Outdoor camera housings need a seal on each face of their front window. With two cameras per robot that makes four seals, or 800 a year.

The window is a disc 84 mm across and 3 mm thick, of glass in one camera and a metal plate in the other. It sits in a bore of 84.3 mm. In front is the housing's lip and behind is a flat clamping ring, and both have a 76 mm opening. With everything screwed down there is 0.8 mm between window and metal on each side.

The seal must keep out driving rain, stand sun and frost for years, and keep the faces of the glass off the metal. The lens behind is 58 mm across; leave at least 66 mm open for it.

EPDM rubber stands sun, ozone and frost, which decides the material. The gap is 0.8 mm, so I cut the ring from 1 mm sheet. It is squeezed by 0.2 mm, a fifth of its thickness, enough to seal without pressing hard on the glass.

The outside is 84 mm, the same as the window, so the 84.3 mm bore centres both. The bore of the gasket is 72 mm. That is 2 mm inside the metal opening all round, so the whole 4 mm sealing land stays covered even if a ring is cut a little out of true, and the lens keeps more than its 66 mm.

A flat ring can be cut straight from sheet. A moulded seal would need a costlier tool, and an O-ring a groove in the lip. Front and back are the same piece, so they can't be mixed up.

The model, in CadQuery:

```python
"""Window gasket."""

import cadquery as cq

GASKET_T = 1
GASKET_D = 72
GLASS_D = 84

result = cq.Workplane("XY").circle(GLASS_D / 2).circle(GASKET_D / 2).extrude(GASKET_T)
```
